Two arms of a surgical mouth gag need a pivot. One arm is a fork, 8 mm wide overall: a 1.95 mm cheek with a 3.1 mm bore and a 90° countersink 5.6 mm across, a 3.3 mm gap, then a 2.75 mm cheek tapped M3, its mouth opened to 3.3 mm. The other arm's tongue, 3.2 mm thick with a 3.1 mm bore, swings in the gap through 48°.

With the gag locked under a hard bite, the tongue pushes across the pivot with about 630 N, and the fork is prised apart with up to 700 N. The pivot must not work loose or pinch the fork, and nothing may stand proud of either side, where gloves would catch. It sees washing and steam at 134 °C. Quantity: 3,000 a year.

A countersunk screw fits between the two outer faces: 8 mm long, with a 5.3 mm head lying flush in its countersink. The M3 thread begins 5 mm below the top of the head, so the tongue turns almost wholly on plain 3 mm shank.

The load across it is shared by two shear planes. The weaker one lies just inside the thread: 315/5.03 = 63 MPa. Along it, an M3 in bright drawn 304 has a proof load of 5.03 × 400 = about 2,000 N, nearly three times the 700 N.

304 is also soft enough to stake. Once the head seats, the end is spread to 3.3 mm in the mouth of the thread. That locks the screw without glue, which steam would attack, and leaves the end flush.

The screw is turned from bar, and a saw cuts the driver slot, 0.6 mm wide and 0.7 mm deep.

CAD program (CadQuery, mm):

```python
"""Hinge screw. As set, with its tip spread by staking; the origin is on top of the head."""

import cadquery as cq

ARM_WIDTH = 8
HINGE_THREAD = 3
HINGE_HEAD_D, HINGE_SINK_D, DRIVER_SLOT, DRIVER_DEPTH = 5.3, 5.6, 0.6, 0.7  # slotted head, sunk in the 1.95 mm cheek
STAKED_D = 3.3  # the screw's end is spread into the mouth of its thread


def hinge_screw_profile(length, tip_d):
    """Radius and height, from the tip over thread, shank and cone to the top of the head."""
    head, sink, shank = HINGE_HEAD_D / 2, HINGE_SINK_D / 2, HINGE_THREAD / 2
    return [(tip_d / 2, -length), (shank, abs(tip_d / 2 - shank) - length), (shank, shank - sink), (head, head - sink), (head, 0)]


length = ARM_WIDTH
tip_d = STAKED_D

result = (
    cq.Workplane("XZ")
    .polyline([(0, 0), (0, -length), *hinge_screw_profile(length, tip_d)])
    .close()
    .revolve(360, (0, 0, 0), (0, 1, 0))
    .cut(cq.Workplane("XY").box(HINGE_SINK_D, DRIVER_SLOT, 2 * DRIVER_DEPTH))
)
```
